The robot kicks with a lever that swings below its deck. A pair of identical parts, one each side, carries the lever's hinge; design that part. It also stops the lever and the dribbled ball.

The datum is the hinge axis, in side view. The deck's underside is 13 mm above it, with countersunk M4 holes 24 mm ahead and 12 mm behind. These lie 19 mm from the lever's middle plane, and the lever's side needs 13 mm from that plane. The hinge runs in a flanged plastic bush, 10 mm outside and 10 mm long.

An 8 mm cross pin on the lever swings at 36 mm radius, from 45 degrees behind to straight below. There it must meet a rubber buffer 15 mm across and 15 mm long, with an M4 x 10 stud, squeezed by 2 mm.

The ball, 220 mm across with its centre 12 mm below the hinge, must stop 46 mm ahead of it.

Buffer load is up to 250 N. A shot of up to 1,000 N can hit one of the pair alone. Eight a year.

Hinge, buffer and ball stop must keep their places to one another, so one piece holds all three. It is milled from 12 mm thick 6061, with the bush's bore reamed in it.

A nose reaches 47 mm ahead of the hinge, with its flat face at the height of the ball's centre. The ball is round and meets the nose's inner edge, 13 mm off the middle, which puts its nearest point at 46 mm.

Behind the nose a leg, 12 x 12 mm, hangs down to 45 mm. Its rear face lies 17 mm ahead of the hinge: 15 mm of buffer, less 2 mm of squeeze, plus the pin's 4 mm radius. The buffer's stud screws into a thread through the leg. Its 250 N acts 8 mm below the nose, giving 2 N m and 7 N/mm².

Round the hinge the body ends 13 mm down, well inside the pin's sweep. Two M4 threads, 10 mm deep, take the deck's screws. A 1,000 N shot pulls the front one with 1,000 x 25 / 42 = 600 N.

The part in OpenSCAD (millimetres):

```openscad
// Kick hanger.

$fn = 96;
eps = 0.01;

PITCH = [[3, 0.5], [4, 0.7], [5, 0.8], [6, 1.0]];
TAP_DEEP = 10;  // M4 for the deck's screws
LEAD_IN = 0.4;  // chamfer at the mouth of a reamed hole
PLATE_T = 4;
BOTTOM_Z = 11;
POST_H = 120;
FLOOR_Z = BOTTOM_Z + PLATE_T;
DECK_Z = FLOOR_Z + POST_H;
CORNER_ANGLE = 30;
HORN_Y = -238;  // the deck has a horn at each front corner: the point where its edges would meet, and its rounding
HORN_R = 8;
ROLLER_D = 34;
ROLLER_Y = HORN_Y + HORN_R / sin(CORNER_ANGLE);
HINGE_Y = -122;
HINGE_Z = 122;
STOP_ARM = 36;
STOP_PIN_D = 8;
HANGER_T = 12;
HANGER_W = 12;
BUSH_D = 10;
BUFFER_H = 15;
BUFFER_SQUEEZE = 2;
BUFFER_U = BUFFER_SQUEEZE - STOP_PIN_D / 2 - BUFFER_H;
HANGER_TOP = DECK_Z - HINGE_Z;
BALL_DEPTH = 70;  // the hangers' noses stop the ball so far behind the fronts of two guide rollers, one under each horn; the league allows a third of the ball, 73
HANGER_FRONT = BUFFER_U - HANGER_W;
HANGER_NOSE = ROLLER_Y - ROLLER_D / 2 + BALL_DEPTH - HINGE_Y;
HANGER = [
    [HANGER_FRONT, HANGER_TOP],
    [HANGER_NOSE, 0, 10],
    [HANGER_NOSE, -21, 8],
    [HANGER_FRONT, -28, 6],
    [HANGER_FRONT, -STOP_ARM - 9, 3],
    [BUFFER_U, -STOP_ARM - 9],
    [BUFFER_U, -13, 6],
    [18, -13, 6],
    [18, HANGER_TOP]
];
HANGER_SCREWS = [-24, 12];

function xy(p) = [p[0], p[1]];
function unit(v) = v / norm(v);

// The arc that rounds corner p between its neighbours a and b.
function arc(a, p, b, r) =
    let (
        u = unit(a - p),
        v = unit(b - p),
        half = acos(u * v) / 2,
        centre = p + unit(u + v) * r / sin(half),
        start = p + u * r / tan(half) - centre,
        from = atan2(start[1], start[0]),
        turn = sign(v[0] * u[1] - v[1] * u[0]) * (180 - 2 * half),
        steps = ceil($fn * abs(turn) / 360)
    )
    [for (i = [0:steps])
        let (w = from + turn * i / steps)
        centre + r * [cos(w), sin(w)]];

// A polygon; a corner with a third number is rounded to that radius.
module rounded(points) {
    n = len(points);
    polygon([
        for (i = [0:n - 1])
            let (p = points[i])
            each len(p) == 3
                ? arc(xy(points[(i + n - 1) % n]), xy(p), xy(points[(i + 1) % n]), p[2])
                : [p]
    ]);
}

module drilled(d, deep) {
    translate([0, 0, -deep])
        cylinder(d = d, h = deep + eps);
}

// Blind threads, drilled three pitches deeper.
module tapped(d, deep = TAP_DEEP) {
    pitch = lookup(d, PITCH);
    drilled(d, deep);
    drilled(d - pitch, deep + 3 * pitch);
}

// A reamed hole through the hanger, chamfered at both mouths.
module reamed(d) {
    r = d / 2;
    mouth = r + LEAD_IN + eps;
    rotate_extrude()
        polygon([
            [0, -eps], [mouth, -eps], [r, LEAD_IN],
            [r, HANGER_T - LEAD_IN], [mouth, HANGER_T + eps], [0, HANGER_T + eps]
        ]);
}

module hanger() {
    difference() {
        linear_extrude(HANGER_T)
            rounded(HANGER);
        reamed(BUSH_D);  // H7 for the bush
        for (u = HANGER_SCREWS)
            translate([u, HANGER_TOP, HANGER_T / 2])
                rotate([-90, 0, 0])
                    tapped(4);
        translate([BUFFER_U, -STOP_ARM, HANGER_T / 2])
            rotate([0, 90, 0])
                drilled(4, HANGER_W + eps);  // tapped
    }
}

hanger();
```
